The member between a robot's shoulder and elbow lies to the right of both joints. With the shoulder axis along y and the elbow 650 mm up z, the shoulder reducer's face is at y = −60 (pilot 100, twelve M12 on a 144 circle) and the elbow's at y = −45 (pilot 60, twelve M10 on a 92 circle). Two cable hoses, 21 and 17 thick, must pass from end to end without hanging outside, held at z = 350 by a clamp with two M6 threads 44 apart. About 900 N of arm and load hang in the plane y = 0. The shoulder turns with up to 2,600 N m. End buffers push with 49 kN at radius 154 from the shoulder (y −20 to −50) and 31 kN at radius 97 from the elbow (y 0 to −30). An 8 mm air hose goes the same way as the cables. For zeroing, the member carries a feeler in an M6 thread at y = −3, z = 185, which points at the shoulder axis, and a 5 mm notch pin at x = −24, y = −14, z = 542, which the elbow's feeler finds. An earth lead is screwed on with an M6 on the shoulder axis, inside the mouth. 600 are needed a year.

The load hangs beside the member and twists it, and hoses need a way through. A hollow casting answers both. It is A356, sand-cast about one core that also forms the mouths at both ends.

The tube is 145 deep with 9 mm walls. It narrows from 200 wide at the shoulder to 118 near the elbow, where the moment is smaller. Both ends are scooped on the outer side so that the hoses bend in and out gently. The clamp's two screws pass through the outer wall.

Under the screw heads the metal is 25 thick at the shoulder and 55 at the elbow, and both seats are reached through the open mouths.

Two cast lugs meet the buffers. They flare toward their roots, and a web ties the elbow's lug to its hub. I estimate less than 90 N/mm² in them, against a yield of about 165 if the casting is heat-treated to T6. Reducer faces and pilots are milled and bored after casting.

CAD program (CadQuery, mm):

```python
"""Link arm. A2 is the shoulder axis, A3 the elbow axis."""

import math
import cadquery as cq

LINK_L = 650
DRAFT = 1.5
SLOPE = math.tan(math.radians(DRAFT))
LEAD = 0.5
PITCH = {6: 1}
CLEAR = {6: 6.6, 10: 11, 12: 13.5}
PORT_R = 171
LINK_IN, LINK_OUT, LINK_PART, LINK_T, LINK_LOW_IN = -62, -207, -78, 9, -60
LINK_ROWS = [(0, 100, 40), (45, 92, 40), (100, 78, 38), (170, 71, 36), (300, 66, 34), (450, 61, 32), (560, 59, 32), (650, 64, 32)]
LINK_LOW_SCOOP = [(-215, 100), (-150, 22, 200), (-104, -52, 120), (-90, -115)]
LINK_TOP_SCOOP = [(-215, 440), (-160, 520, 300), (-112, 580, 20), (-112, 740)]
LINK_LOW_SEAT, LINK_TOP_SEAT, LINK_TOP_R, LINK_TOP_IN = -85, -100, 70, -45
LINK_WELL_R, LINK_RAMP_R = 87, 150  # the floor under the screws of A2, and the foot of its ramp into the tube
LINK_BOSS = (48, LINK_IN + 12, 265)
LINK_EARTH_Y = -101
BUFFER_H = 30
A2_BUFFER_L = 40
A3_BUFFER_L = 30
A2_STOP_ARC = 16
A3_STOP_R = 97
A3_STOP_ARC = 21.5
A3_LUG_AT = -102.5
A2_LUG = [(-24, 144, 176, 0), (-53, 143, 177, 0.8), (-62, 134, 178, 8), (LINK_PART, 133.5, 178.5, 8.5)]
A3_LUG = [(-5, 79, 108, 0), (-33, 78, 109, 0.8), (-57, 74, 117, 5), (-63, 68, 123, 10), (LINK_PART, 67.5, 123.5, 10.5)]
GAUGE_REACH = 14
NOTCH_PIN_D = 5
NOTCH_PIN_L = 6
A3_GAUGE_R = 110.5
A2_GAUGE_Y = -3
A3_GAUGE_Y = -14
BIG_PILOT, BIG_OUT_PCD, BIG_OUT_M = 100, 144, 12
SMALL_PILOT, SMALL_OUT_PCD, SMALL_OUT_M = 60, 92, 10
RING_SCREWS = 12
CLAMP_SCREW = 22
LINK_CLAMP_Z = 350
WAYS = {"+X": (1, 0, 0), "-X": (-1, 0, 0), "+Y": (0, 1, 0), "-Y": (0, -1, 0), "+Z": (0, 0, 1), "-Z": (0, 0, -1)}


def on(x, y, z, normal="+Z", across=None):
    """A work plane through a point."""
    across = across or ("+Y" if normal in ("+X", "-X") else "+X")
    return cq.Plane((x, y, z), WAYS.get(across, across), WAYS.get(normal, normal))


def offset(plane, along):
    """A plane moved along its normal."""
    return cq.Plane(plane.origin + plane.zDir * along, plane.xDir, plane.zDir)


def polar(r, angle):
    return r * math.cos(math.radians(angle)), r * math.sin(math.radians(angle))


def tangent(r, angle, along):
    """A point so far along a circle's tangent, counter-clockwise."""
    return tuple(a + b for a, b in zip(polar(r, angle), polar(along, angle + 90)))


def corners(points):
    """Each corner (x, y) or (x, y, radius) of an outline as its arc's start, middle and end."""
    out = []
    for k, p in enumerate(points):
        here, back, ahead = (cq.Vector(q[0], q[1], 0) for q in (p, points[k - 1], points[(k + 1) % len(points)]))
        if len(p) < 3 or not p[2]:
            out.append((here, None, here))
            continue
        u, v = (back - here).normalized(), (ahead - here).normalized()
        half = math.acos(u.dot(v)) / 2
        leg = p[2] / math.tan(half)
        out.append((here + u * leg, here + (u + v).normalized() * (p[2] / math.sin(half) - p[2]), here + v * leg))
    return out


def outline(points, plane):
    """A closed wire of lines with rounded corners."""
    arcs = corners(points)
    start = arcs[0][0]
    path = cq.Workplane(plane).moveTo(start.x, start.y)
    for (_, mid, b), (c, _, _) in zip(arcs, arcs[1:] + arcs[:1]):
        if mid is not None:
            path = path.threePointArc((mid.x, mid.y), (b.x, b.y))
        if (c - b).Length > 1e-6:
            path = path.lineTo(c.x, c.y)
    return path.close()


def oblong(x0, x1, y0, y1, r=0):
    return [(x0, y0, r), (x1, y0, r), (x1, y1, r), (x0, y1, r)]


def turned(profile, plane, arc=360):
    """A profile (radius, height) revolved about a plane's normal."""
    side = cq.Plane(plane.origin, plane.xDir, plane.yDir * -1)
    return outline(profile, side).revolve(arc, (0, 0, 0), (0, 1, 0))


def drawn(points, plane, height, taper=0):
    """An outline extruded from a plane; a negative height goes under it."""
    return outline(points, plane).extrude(height, taper=taper)


def boss(plane, d, height, edge=2):
    """A round cast boss with draft, d across at its top, which lies in the plane."""
    return turned([(0, 0), (d / 2, 0, edge), (d / 2 + height * SLOPE, -height), (0, -height)], plane)


def parted(u0, u1, v0, v1, r0, r1, parting=0):
    """A cast section that is widest at v = parting and leans in toward v0 and v1."""
    a, b = (parting - v0) * SLOPE, (v1 - parting) * SLOPE
    return [(u0, parting), (u0 + a, v0, r0), (u1 - a, v0, r0), (u1, parting), (u1 - b, v1, r1), (u0 + b, v1, r1)]


def lofted(sections, ruled=False):
    """A body through (plane, outline) pairs."""
    return cq.Workplane(obj=cq.Solid.makeLoft([outline(points, plane).val() for plane, points in sections], ruled))


def stop_lug(plane, rows, arc, buffer_l):
    """A lug on the plane's x axis; each flank meets its buffer squarely, and flares beyond it."""
    def section(inner, outer, spread):
        back = buffer_l / 2 + BUFFER_H * SLOPE - spread
        a, b, c, d = [(*tangent(r, side * arc, -side * back), 4) for r, side in ((inner, -1), (outer, -1), (outer, 1), (inner, 1))]
        return [a, b, (outer + 3, 0, 60), c, d]

    return lofted([(offset(plane, y), section(*row)) for y, *row in rows], True)


def link_section(half, corner, wall=0, inner=LINK_IN):
    return parted(wall - half, half - wall, LINK_OUT + wall, inner - wall, corner - wall, 12 - wall / 2, inner + LINK_PART - LINK_IN - wall)


def link_body():
    _, hub, corner = LINK_ROWS[0]
    x, z = polar(1, A3_LUG_AT)
    elbow = on(0, 0, LINK_L, "+Y", (x, 0, z))
    return (
        lofted([(on(0, 0, z), link_section(half, r)) for z, half, r in LINK_ROWS])
        .union(turned([(0, LINK_OUT), *link_section(hub, corner)[2:5], (0, LINK_IN)], on(0, 0, 0, "+Y"), 180))
        .union(turned([(0, -122), (LINK_TOP_R - 1.2, -122), (LINK_TOP_R, LINK_PART), (LINK_TOP_R - 0.8, LINK_TOP_IN), (0, LINK_TOP_IN)], on(0, 0, LINK_L, "+Y")))
        .union(boss(on(0, LINK_LOW_IN, 0, "+Y"), 2 * hub - 26, 8, 0))
        .union(stop_lug(on(0, 0, 0, "+Y", "+Z"), A2_LUG, A2_STOP_ARC, A2_BUFFER_L))
        .union(drawn(oblong(PORT_R + 3, PORT_R + GAUGE_REACH + 1, -11, 11, 3), on(0, A2_GAUGE_Y + 10, 0, "+Y", "+Z"), -73, -DRAFT))
        .union(stop_lug(elbow, A3_LUG, A3_STOP_ARC, A3_BUFFER_L))
        .union(drawn(oblong(LINK_TOP_R - 14, A3_STOP_R, -14, 14, 3), offset(elbow, LINK_TOP_IN - 4), -18, -DRAFT))  # a web ties the lug to the hub
        .union(boss(on(*LINK_BOSS, "+Y"), 20, 15, 5))
    )


def link_scoops():
    low = LINK_LOW_SCOOP + [(-215, -115)]
    top = LINK_TOP_SCOOP + [(-215, 740)]
    return [drawn(points, on(-120, 0, 0, "+X"), 240) for points in (low, top)]


def link_rooms():
    rows = [(20, 88, 40, -78), (70, 84, 39, -76), (120, 75, 38, -68), (190, 70, 36, -63), (300, 66, 34, -62), (430, 62, 32, -63), (500, 60, 32, -70), (572, 57, 32, -90)]
    floor = turned([(0, LINK_IN), (LINK_RAMP_R, LINK_IN), (LINK_WELL_R, LINK_LOW_SEAT - 2), (0, LINK_LOW_SEAT - 2)], on(0, 0, 0, "+Y"))
    tube = lofted([(on(0, 0, z), link_section(half, r, LINK_T, inner)) for z, half, r, inner in rows]).cut(floor)
    low = turned([(0, LINK_EARTH_Y - 2), (11, LINK_EARTH_Y - 2, 2), (13, LINK_LOW_SEAT - 2, 3), (LINK_WELL_R, LINK_LOW_SEAT - 2, 4), (LINK_WELL_R + 2, LINK_OUT - 20), (0, LINK_OUT - 20)], on(0, 0, 0, "+Y"))
    top = turned([(0, LINK_TOP_SEAT - 2), (59, LINK_TOP_SEAT - 2, 3), (60, -135), (0, -135)], on(0, 0, LINK_L, "+Y"))
    return [tube, low, top]


def pilot(plane, d, depth):
    """A pilot bore with its lead-in."""
    return turned([(0, 0), (d / 2 + LEAD, 0), (d / 2, -LEAD), (d / 2, -depth), (0, -depth)], plane)


def ring(plane, pcd, d, height):
    """A ring of cylinders for the screws of a gearbox."""
    return cq.Workplane(plane).polarArray(pcd / 2, 0, 360, RING_SCREWS).circle(d / 2).extrude(height)


def drill_point(d):
    return d / 2 / math.tan(math.radians(59))


def cored(plane, size, depth, d, drill):
    """A threaded or reamed hole over its drilled core."""
    return turned([(0, 0), (size / 2, 0), (size / 2, -depth), (d / 2, -depth), (d / 2, -drill), (0, -drill - drill_point(d))], plane)


def tapped(plane, m, depth, drill=0):
    return cored(plane, m, depth, m - PITCH[m], drill or depth + 3 * PITCH[m])


LINK_LOW, LINK_TOP, LINK_EARTH = on(0, LINK_LOW_IN, 0, "+Y"), on(0, LINK_TOP_IN, LINK_L, "+Y"), on(0, LINK_EARTH_Y, 0, "-Y")
A2_GAUGE = on(0, A2_GAUGE_Y, PORT_R + GAUGE_REACH)
notch_x, notch_z = polar(1, A3_LUG_AT)
A3_NOTCH = on(A3_GAUGE_R * notch_x, A3_GAUGE_Y, LINK_L + A3_GAUGE_R * notch_z, (notch_x, 0, notch_z), "+Y")

link = link_body()
for room in link_scoops() + link_rooms():
    link = link.cut(room)

# Shoulder face, pilot and holes
link = (
    link.cut(cq.Workplane(LINK_LOW).circle(184 / 2).extrude(3))
    .cut(pilot(LINK_LOW, BIG_PILOT, 7))
    .cut(ring(LINK_LOW, BIG_OUT_PCD, CLEAR[BIG_OUT_M], -27))
)

# Elbow face, gate, pilot and holes
link = (
    link.cut(cq.Workplane(LINK_TOP).circle(146 / 2).extrude(3))
    .cut(drawn(oblong(0, 24, -28, 28, 10.5), on(0, LINK_PART - 1, LINK_L + LINK_TOP_R - 1.5, "+Y", "+Z"), 38))
    .cut(pilot(LINK_TOP, SMALL_PILOT, 7))
    .cut(ring(LINK_TOP, SMALL_OUT_PCD, CLEAR[SMALL_OUT_M], -57))
)

# A2 gauge face and thread, notch pin hole of A3
link = (
    link.cut(drawn(oblong(0, 24, -24, 24, 10.5), on(0, A2_GAUGE_Y - 9, PORT_R + GAUGE_REACH, "+Y", "+Z"), 20))
    .cut(tapped(A2_GAUGE, 6, GAUGE_REACH + 0.5, GAUGE_REACH + 2))
    .cut(cored(A3_NOTCH, NOTCH_PIN_D, NOTCH_PIN_L, NOTCH_PIN_D - 0.2, NOTCH_PIN_L))
)

# Shoulder and elbow screw faces
link = (
    link.cut(ring(on(0, LINK_LOW_SEAT, 0, "-Y"), BIG_OUT_PCD, 25, 3))
    .cut(ring(on(0, LINK_TOP_SEAT, LINK_L, "-Y"), SMALL_OUT_PCD, 21, 3))
)

# Earth face and thread, hose clamp holes
link = (
    link.cut(cq.Workplane(LINK_EARTH).circle(25 / 2).extrude(3))
    .cut(tapped(LINK_EARTH, 6, 13))
    .cut(
        cq.Workplane(on(0, LINK_OUT, LINK_CLAMP_Z, "-Y"))
        .pushPoints([(-CLAMP_SCREW, 0), (CLAMP_SCREW, 0)])
        .circle(CLEAR[6] / 2)
        .extrude(-(LINK_T + 1))
    )
)

result = link
```
